Hoses leave a pressurised HDPE tank through brass elbows, and the tank's 6 mm wall is too thin and soft to hold their threads. This part gives each elbow a firm seat. The tank has a 20 mm hole; its upper face is the datum. The elbow has an M10 stud 20 mm long, and its shoulder, with a flat rubber seal of 17 mm under it, comes to rest 4.6 mm above the tank. On one elbow a 6 mm pipe runs down through the stud. Pressure is 0.2 bar, the liquid is disinfectant, and hoses get tugged. The joint to the tank must be tight for good. Two go on each tank, 200 a year.

The port is HDPE like the tank, so the two can be spin-welded into one tight piece with no glue or second seal. A round turned part is what that weld needs, and at 200 a year a mould wouldn't pay.

A 24 mm flange, 3 mm thick, lies on the tank. It covers the 20 mm hole with a 2 mm ring all round for the weld, and gives the 17 mm seal a flat seat with 3 mm to spare inside the chamfered edge. With the shoulder at 4.6 mm, a 2 mm seal is squeezed by 0.4 mm.

Below the flange a 19.8 mm spigot centres the port in its hole. HDPE threads are weak, so the port is 20 mm long in all and the M10 stud engages over 18.4 mm. Round the thread 4.9 mm of wall remains. The thread goes right through, which lets the 6 mm pipe pass and makes tapping simple.

The part in build123d (millimetres):

```python
"""Tank port. Spin-welded to the tank's upper face, which is z = 0; an elbow screws into its M10 thread from outside."""

import math
from build123d import *

SLIP = 0.2  # play of the spigot in the tank's hole, on the diameter
NECK_COLLAR = 3
PORT_D = 10
PORT_HOLE, PORT_L, PORT_FLANGE = 20, 20, 24


def outline(plane, points):
    """A polygon; a third number rounds that corner."""
    with BuildSketch(plane) as shape:
        Polygon(*[p[:2] for p in points], align=None)
        for x, y, r in (p for p in points if len(p) > 2):
            fillet(shape.vertices().sort_by_distance((x, y, 0))[0], r)
    return shape.sketch


def half_section(*points):
    """The (radius, z) section of a turned piece; a third number chamfers that corner."""
    corners = []
    for k, p in enumerate(points):
        sides = [points[k - 1], points[(k + 1) % len(points)]] if len(p) > 2 else []
        corners += [tuple(p[i] + (q[i] - p[i]) * p[2] / math.dist(p[:2], q[:2]) for i in (0, 1)) for q in sides] or [p]
    return outline(Plane.XZ, corners)


r, pilot, low = PORT_D / 2, (PORT_HOLE - SLIP) / 2, NECK_COLLAR - PORT_L
with BuildPart() as port:
    revolve(half_section((r, low), (pilot, low, 1), (pilot, 0), (PORT_FLANGE / 2, 0), (PORT_FLANGE / 2, NECK_COLLAR, 0.5), (r, NECK_COLLAR)), Axis.Z)

result = port.part
```
